This piece joins the elbow reducer of a 130 kg press-brake robot to its forearm. The elbow axis is y, the forearm axis z; angles run from +x.

- Reducer: seat at y = -131, flange Ø340, pilot Ø290, 32 M12 on Ø314 from 3°. Its Ø276 body reaches y = -68, and the head of the M12 draw screw on its axis y = -57. It runs in grease, which needs a filler and a vent.
- Forearm: face at z = 212, Ø300, spigot Ø216 × 5, 20 M10 on Ø274 from 0°, one Ø8 dowel there at 99°.
- Leads enter along y through a Ø132 plate seated at y = 148, six M6 on Ø112 from 0°, with a nut 60 across flats (69 across corners) behind it. They run on into the forearm, clear of the grease.
- End stops: blocks at radius 180 to 215, y = -178 to -153, meet this piece at 52° and 70° (toward +z), with a force that climbs to about 150 kN, once. The lower arm's face is at y = -178.
- Zeroing hole Ø6 × 8, radial, at y = -118 and -62°.
- Drive moment: 12.3 kN·m peak.
- 300 a year.

Two rooms are needed at right angles: one full of grease, one dry for the leads. I cast them with two sand cores in ductile iron, which takes the 12.3 kN·m and the blow of the stop. The piece sits on the elbow axis, so its weight costs the elbow little torque.

The grease room is a cup round the reducer. Its floor is at y = -53, 15 mm behind the reducer's body and 4 mm clear of the draw screw's head, and an 11 mm wall parts it from the cable room. That room wraps round the cup and opens into the forearm, so leads coming in on the axis turn up without meeting the grease.

A cast dog between the 52° and 70° rays spans radius 178 to 216, a little more than the blocks. It reaches y = -174, so it covers 21 mm of their height and clears the lower arm by 4.

The Ø74 window passes the gland's nut. Two tapped ports in the rim serve as filler and vent. Milling is limited to the reducer's seat and the forearm's face, each with its pilot bore; the plate's pad stays as cast, for a foam gasket.

The part in FreeCAD (millimetres):

```python
"""Elbow housing."""

import math
import FreeCAD as App
import Part
from FreeCAD import Vector

X, Y, Z = Vector(1, 0, 0), Vector(0, 1, 0), Vector(0, 0, 1)
STOCK = 3  # machining allowance on castings
LEAD_IN = 1
DOWEL = (8, 20)
ZERO_PIN = (6, 8)  # reamed holes for the zeroing gauges: diameter and depth
DRILL_POINT, REAM_SHORT = 0.3, 0.5  # height of a 118 degree point, in diameters; a reamer stops short of it
PITCH = {6: 1, 10: 1.5, 12: 1.75}
TAP_DRILL = {6: 5, 10: 8.5, 12: 10.2}
PLUG_D = 10
PLUG_LENGTH = 8
FOAM = (4, 2.7)


def evenly(count, first=0):
    return tuple(first + 360 * k / count for k in range(count))


def polar(r, angle):
    return r * math.cos(math.radians(angle)), r * math.sin(math.radians(angle))


def ring_about_y(y, circle, angles):
    return [Vector(u, y, v) for u, v in (polar(circle / 2, a) for a in angles)]


def ring_about_z(z, circle, angles):
    return [Vector(u, v, z) for u, v in (polar(circle / 2, a) for a in angles)]


def corners(u, v):
    return [(u, v), (-u, v), (-u, -v), (u, -v)]


def oblong(length, width, r, at=(0, 0)):
    """A rounded rectangle, as the circles (u, v, r) that its outline runs round."""
    return tuple((at[0] + u, at[1] + v, r) for u, v in corners(length / 2 - r, width / 2 - r))


def tangents(circles):
    """The outward normal's angle along each straight of an outline that runs anticlockwise round circles."""
    return [math.degrees(math.atan2(v1 - v0, u1 - u0) - math.acos((r0 - r1) / math.hypot(u1 - u0, v1 - v0)))
            for (u0, v0, r0), (u1, v1, r1) in zip(circles, (*circles[1:], circles[0]))]


def join(arcs):
    """A closed wire through (start, middle, end) of each arc; a sharp corner is a single point."""
    edges = []
    for before, arc in zip((arcs[-1], *arcs), arcs):
        edges.append(Part.LineSegment(before[-1], arc[0]).toShape())
        if len(arc) == 3:
            edges.append(Part.Arc(*arc).toShape())
    return Part.Wire(edges)


def outline(circles, y):
    """The outline round circles (x, z, r), at that y."""
    normals, arcs = tangents(circles), []
    for k, (u, v, r) in enumerate(circles):
        sweep = (normals[k] - normals[k - 1]) % 360
        points = [polar(r, normals[k - 1] + sweep * share) for share in (0, 0.5, 1)]
        arcs.append([Vector(u + du, y, v + dv) for du, dv in points])
    return join(arcs)


def polygon(points):
    """A face through points (u, v), rounded where a third number gives a radius."""
    places = [Vector(p[0], p[1], 0) for p in points]
    arcs = []
    for k, p in enumerate(points):
        corner = places[k]
        if len(p) == 2:
            arcs.append([corner])
            continue
        r = p[2]
        back = (places[k - 1] - corner).normalize()
        ahead = (places[(k + 1) % len(places)] - corner).normalize()
        half = back.getAngle(ahead) / 2
        reach = r / math.tan(half)
        inward = (back + ahead).normalize()
        arcs.append([corner + back * reach, corner + inward * (r / math.sin(half) - r), corner + ahead * reach])
    return Part.Face(join(arcs))


def spin(profile, at=Vector(0, 0, 0), way=Z):
    """Revolves a half section (r, height) about the axis through at, along way."""
    solid = polygon(profile).revolve(Vector(0, 0, 0), Y, 360)
    solid.Placement = App.Placement(at, App.Rotation(Y, way))
    return solid


def prism(face, at, turn, amount):
    solid = face.extrude(Vector(0, 0, amount))
    solid.Placement = App.Placement(at, turn)
    return solid


def drafted(circles, y, amount, taper):
    """A tapered prism from y toward -y."""
    inset = amount * math.tan(math.radians(taper))
    end = tuple((u, v, r - inset) for u, v, r in circles)
    return Part.makeLoft([outline(circles, y), outline(end, y - amount)], True, True)


def sector(radii, angles):
    """A face between two radii and two rays, with straight sides."""
    return polygon([(*polar(r, a), 3) for r, a in zip((*radii, *radii[::-1]), sorted(angles * 2))])


def drill(points, way, d, depth, size=0, thread=0, reamed=False):
    """Like holes, drilled from their points along way; thread is the tapped length."""
    r = d / 2
    mouth = [(0, 1), (size / 2, 1), (size / 2, -thread), (r, -thread)] if thread else [(0, 1), (r, 1)]
    floor = -depth - REAM_SHORT * reamed
    profile = [*mouth, (r, floor), (0, floor - DRILL_POINT * d)]
    return [spin(profile, p, -way) for p in points]


def tapped(points, way, size, length, grip):
    """Holes for screws of that length, which clamp grip."""
    thread = math.ceil(length - grip + 1.5 * PITCH[size])
    return drill(points, way, TAP_DRILL[size], thread + 3 * PITCH[size], size, thread)


def port(point, way, depth):
    """A grease passage, tapped for its plug."""
    return drill([point], way, TAP_DRILL[PLUG_D], depth, PLUG_D, PLUG_LENGTH + 3)


def bore(at, way, d, height):
    """A finished bore with a lead-in."""
    r = d / 2
    return spin([(0, 0), (r, 0), (r, height - LEAD_IN), (r + LEAD_IN + 0.1, height + 0.1), (0, height + 0.1)], at, way)


ELBOW_HOME = 82  # from the lower arm's line to the forearm at the controller's zero
UNIT_FRONT, UNIT_SEAT, UNIT_PILOT = 30, 62, 290  # the elbow reducer
UNIT_CASE_RING = (314, evenly(32, 3), 12, 50)  # circle, angles, size, length
PILOT_LENGTH = 10
ELBOW_FACE = -193
ELBOW_DOG, ELBOW_DOG_R, ELBOW_DOG_Y = (52, 70), (178, 216), (-174, -83)  # on the elbow housing: its faces, as angles from its +x
ELBOW_ZERO = 20  # the angle of the zeroing holes on the lower arm
ELBOW_R, ELBOW_FAR, ELBOW_BOSS, ELBOW_WALL = 173, 130, 148, 11
ELBOW_SEAT = ELBOW_FACE + UNIT_SEAT
ROOT_FACE, ROOT_R, ROOT_FLANGE, ROOT_SPIGOT = 212, 150, 24, (216, 5)
ELBOW_NECK = ((0, -85), (100, -70, 80), (154, 10, 120), (163, 100, 250), (ROOT_R, 182, 40), (ROOT_R, ROOT_FACE + STOCK), (0, ROOT_FACE + STOCK))
ELBOW_PLATE = (132, 4)
ELBOW_WINDOW = 74

TO_YZ = App.Rotation(Vector(1, 1, 1), 120)
TO_XZ = App.Rotation(X, 90)  # for side views (x, z); it faces -y


def elbow_body():
    seat, far, flat = ELBOW_SEAT - STOCK, ELBOW_BOSS, ELBOW_SEAT + 4
    neck = spin(ELBOW_NECK).cut([
        prism(polygon([(flat, -100), (flat, 182, 3), (-170, 186), (-170, -100)]), Vector(-200, 0, 0), TO_YZ, 400),
        prism(polygon([(ELBOW_FAR, -100), (ELBOW_FAR, 66), (170, 130), (170, -100)]), Vector(-200, 0, 0), TO_YZ, 400),
    ])
    case = spin([(0, seat), (ELBOW_R - 2, seat), (ELBOW_R + 1, 0), (ELBOW_R - 1, 50, 90), (104, 124, 50), (ELBOW_PLATE[0] / 2 + 3, ELBOW_FAR + 1), (ELBOW_PLATE[0] / 2 + 2, far), (0, far)], way=Y)
    shoulders = drafted(((-134, 70, 24), (134, 70, 24), (112, 178, 24), (-120, 178, 24)), 0, -flat - 1, 4)
    shoulders = shoulders.makeFillet(10, [e for e in shoulders.Edges if abs(e.CenterOfMass.y - flat - 1) < 0.01])
    part = neck.fuse(case).fuse(shoulders)
    for x in (-76, 78):
        part = part.fuse(drafted(oblong(20 if x < 0 else 38, 50, 5, (x, 178)), flat + 6, 9, 10))
    dog = prism(sector(ELBOW_DOG_R, ELBOW_DOG), Vector(0, ELBOW_DOG_Y[1], 0), TO_XZ, ELBOW_DOG_Y[1] - ELBOW_DOG_Y[0])
    return part.fuse(dog).removeSplitter()


def elbow_rooms():
    """The reducer's grease room, and the cable room behind it."""
    pocket, floor, seat = UNIT_PILOT / 2 - STOCK, ELBOW_SEAT + 78, ELBOW_SEAT - STOCK - 1
    grease = spin([(0, seat), (pocket, seat), (pocket - 2, floor, 10), (0, floor)], way=Y)
    opening = ROOT_SPIGOT[0] / 2 - STOCK
    room = spin([(0, 0), (142, 0), (149, 100, 100), (140, 168, 14), (opening, 180), (opening, ROOT_FACE + STOCK + 1), (0, ROOT_FACE + STOCK + 1)])
    room = room.fuse(spin([(0, floor), (ELBOW_R - 13, floor), (ELBOW_R - 13, 45, 80), (99, 112, 50), (50, ELBOW_FAR - 9), (0, ELBOW_FAR - 9)], way=Y))
    room = room.common(Part.makeBox(400, 2 * (ELBOW_FAR - 12), 600, Vector(-200, 12 - ELBOW_FAR, -300)))
    room = room.cut(spin([(0, seat), (ELBOW_R + 1, seat), (ELBOW_R + 1, seat + 40), (pocket + ELBOW_WALL, seat + 55), (pocket + ELBOW_WALL, floor + ELBOW_WALL, 18), (0, floor + ELBOW_WALL)], way=Y))
    window = Part.makeCylinder(ELBOW_WINDOW / 2, 40 + STOCK + 1, Vector(0, ELBOW_BOSS - 40, 0), Y)
    return grease, room.fuse(window).removeSplitter()


seats = [
    # seat of the elbow reducer
    Part.makeCylinder(ELBOW_R + 1, STOCK + 1, Vector(0, ELBOW_SEAT, 0), -Y),
    # pilot of the elbow reducer
    bore(Vector(0, ELBOW_SEAT + PILOT_LENGTH + 2, 0), -Y, UNIT_PILOT, PILOT_LENGTH + 2),
    # face for the forearm
    Part.makeCylinder(ROOT_R + 2, STOCK + 1, Vector(0, 0, ROOT_FACE), Z),
    # bore for the forearm's spigot
    bore(Vector(0, 0, ROOT_FACE - ROOT_SPIGOT[1] - 2), Z, ROOT_SPIGOT[0], ROOT_SPIGOT[1] + 2),
]

circle, angles, size, length = UNIT_CASE_RING
holes = tapped(ring_about_y(ELBOW_SEAT, circle, angles), Y, size, length, UNIT_SEAT - UNIT_FRONT)
holes += tapped(ring_about_z(ROOT_FACE, 274, evenly(20)), -Z, 10, 40, ROOT_FLANGE)
holes += tapped(ring_about_y(ELBOW_BOSS, 112, evenly(6)), -Y, 6, 16, FOAM[1] + ELBOW_PLATE[1])
for p in ring_about_y(-96, 2 * (ELBOW_R - 1), (270, 335)):
    holes += port(p, Vector(-p.x, 0, -p.z).normalize(), 36)
holes += drill(ring_about_z(ROOT_FACE, 274, [99]), -Z, DOWEL[0], DOWEL[1] / 2 + 2, reamed=True)
# A two-pin gauge fits this hole and its partner on the next link only with the axis at its zero.
for p in ring_about_y(ELBOW_SEAT + 13, 2 * (ELBOW_R - 1), [ELBOW_ZERO - ELBOW_HOME]):
    holes += drill([p], Vector(-p.x, 0, -p.z).normalize(), *ZERO_PIN, reamed=True)

part = elbow_body()
for room in elbow_rooms():
    part = part.cut(room)
part = part.cut(seats)
part = part.cut(holes)

result = part
Part.show(result)
```
